The top of a robot's lifting slide needs a head that closes it and joins it to two elbow plates standing to one side. The whole robot hangs through this joint.

Datum: the slide's axis, z = 0 at its top edge.
- Slide 49.95 mm outside, with M4 threads at +y and −y, z = −20.
- A cable leaves the slide on the −x side; the top of its hole is at z = −45.
- Elbow plates with inner faces at y = ±11. They take an M8 bolt from each side at x = −45, z = −22, and a 6 mm dowel at x = −67, z = −22.
- Load 490 N upward. It comes through the plates, but its line of action is the slide's axis. On a slope, 245 N along y acts as well, 281 mm above the bolts.
- Rain.
- 20 a year.

The load acts on the slide's axis, yet it enters through a bolt and a dowel off to one side. Moments about the bolt give 490 × 45 / 22 = 1.0 kN on the dowel and 1.5 kN on the bolt. A solid lug, 22 mm wide and 20 high, carries both. At the bolt hole it sees about 16 MPa. On a slope, 245 × 0.281 = 69 N m also twists it, about 37 MPa in shear.

The lug grows out of a 55 mm cap with a 50 mm bore that slips 40 mm down over the slide and stops above the cable's hole. Two countersunk M4 screws hold it, 245 N each in shear on the level, with their heads sunk in the wall. On a slope the side load also tips the cap on the slide: 245 × 0.279 = 68 N m, over the 50 mm between the screws, adds up to 1.4 kN. One screw may then see 1.6 kN, about 185 MPa in its thread; stainless A2-70 yields in shear at about 260 MPa. The cap's closed top keeps rain out of the slide.

The bolt hole is threaded through for a screw from either side. The dowel hole is 0.02 mm tight.

It is milled from one block of 6061-T6, bore and lug first, so no weld lies in the load's way.

CAD program (OpenSCAD, mm):

```openscad
// Slide head. z = 0 is the cap's lower rim, 40 mm below the slide's top edge.

$fn = 96;
eps = 0.01;

SCREW_M = 4;
SCREW_CLEAR = 4.5;
LEAD_IN = 0.5;
TIGHT = 0.02;
UP = [0, 0, 0];
DOWN = [180, 0, 0];
BACK = [-90, 0, 0];
FRONT = [90, 0, 0];
SLIDE_D = 50;
SLIDE_TOP = 708;
HEAD_CAP_D = 55;
HEAD_CAP_Z = 668;
HEAD_CAP_H = 43;
HEAD_KNOB_D = 34;
HEAD_KNOB_H = 3;
KNOB_CHAMFER = 1;
ELBOW_GAP = 22;
LUG_H = 20;
LUG_END = 7;
LUG_FILLET = 3.5;
ELBOW_B = [-45, 686];
ELBOW_C = [-67, 686];
PIN_D = 6;

HEAD_SCREW_Z = (HEAD_CAP_Z + SLIDE_TOP) / 2;

lug = ELBOW_B[1] - HEAD_CAP_Z;
depth = SLIDE_TOP - HEAD_CAP_Z;

// A hole from the given point, its mouth turned the given way.
module drill(point, way, d, depth) {
    translate(point) rotate(way)
        translate([0, 0, -depth]) cylinder(d = d, h = depth + eps);
}

// A bore with a lead-in chamfer.
module seat(point, way, d, depth, lead_in = LEAD_IN) {
    drill(point, way, d, depth);
    translate(point) rotate(way)
        translate([0, 0, -lead_in])
            cylinder(r1 = d / 2, r2 = d / 2 + lead_in + eps, h = lead_in + eps);
}

// For an ISO 10642 head.
module countersink(point, way, m, clear, depth) {
    seat(point, way, clear, depth, (2.24 * m - clear) / 2);
}

module cap() {
    top = HEAD_CAP_H + HEAD_KNOB_H;
    rotate_extrude()
        polygon([
            [0, 0],
            [HEAD_CAP_D / 2, 0],
            [HEAD_CAP_D / 2, HEAD_CAP_H],
            [HEAD_KNOB_D / 2, HEAD_CAP_H],
            [HEAD_KNOB_D / 2, top - KNOB_CHAMFER],
            [HEAD_KNOB_D / 2 - KNOB_CHAMFER, top],
            [0, top]
        ]);
}

module plan() {
    length = LUG_END - ELBOW_C[0];
    offset(r = -LUG_FILLET) offset(delta = LUG_FILLET) {
        circle(d = HEAD_CAP_D - 2 * eps);
        translate([-length, -ELBOW_GAP / 2]) square([length, ELBOW_GAP]);
    }
}

difference() {
    union() {
        cap();
        translate([0, 0, lug - LUG_H / 2]) linear_extrude(LUG_H) plan();
    }
    seat([0, 0, 0], DOWN, SLIDE_D, depth);
    drill([ELBOW_B[0], ELBOW_GAP / 2, lug], BACK, 8, ELBOW_GAP + eps);
    drill([ELBOW_C[0], ELBOW_GAP / 2, lug], BACK, PIN_D - TIGHT, ELBOW_GAP + eps);
    for (side = [-1, 1])
        countersink([0, side * HEAD_CAP_D / 2, HEAD_SCREW_Z - HEAD_CAP_Z],
                    side > 0 ? BACK : FRONT, SCREW_M, SCREW_CLEAR, 5);
}
```
